- Input shaft of a microscope's fine focus; 30,000 needed a year.
- Distances run from the middle of the instrument, along the shaft.
- Three hardened 8 mm balls surround it at +26.5 mm. Each presses on it with about 48 N and rolls on it without slip, driving by friction.
- It turns in two oil-soaked bronze bushes, bore 3.00 mm, from 38 to 42 mm out on each side.
- A fine knob sits on each end: a blind D-shaped bore from 42.6 to 55 mm out, 3.10 mm across and with its flat 1.05 mm from the axis. An M2.5 set screw comes through that flat at 49.5 mm.
- Torque: up to 0.022 N m from either knob. A scale mark is 3.6° of turn, and the far knob must not lag visibly.
- Indoors, lightly greased.

Rolling balls decide the material. Three contacts of 48 N on a thin shaft would dent soft steel, so it is 100Cr6 bearing steel, hardened and ground to 2.98 mm. That leaves 0.02 mm of play in the bushes.

It is one plain diameter over its full 109 mm, so it can be ground in one pass and pushed through from either side. The 0.2 mm chamfers help it into the bushes.

At each end a flat, 0.5 mm deep and 12 mm long, lets the D-shaped bore slide on with 0.06 mm to spare and takes the knob's set screw, so the knob cannot turn on the shaft and the screw's burr stays below the diameter that must draw out through the bush.

Twist is no concern. From the far knob's screw to the balls is 76 mm, and 0.022 N m turns that length by about 0.15°, a small part of one mark.

CAD program (CadQuery, mm):

```python
"""Fine shaft."""

import cadquery as cq

SIDES = (-1, 1)
FINE_D = 2.98
SHAFT_END = 42
FINE_END = 54.5
FINE_FLAT = 0.5

flats = (
    cq.Workplane("XY")
    .pushPoints([(0, FINE_D / 2 - FINE_FLAT + 1, e * (SHAFT_END + 11)) for e in SIDES])
    .box(4, 2, 21)
)

shaft = (
    cq.Workplane("XY")
    .cylinder(2 * FINE_END, FINE_D / 2)
    .faces("|Z")
    .edges()
    .chamfer(0.2)
    .cut(flats)
)

result = shaft
```
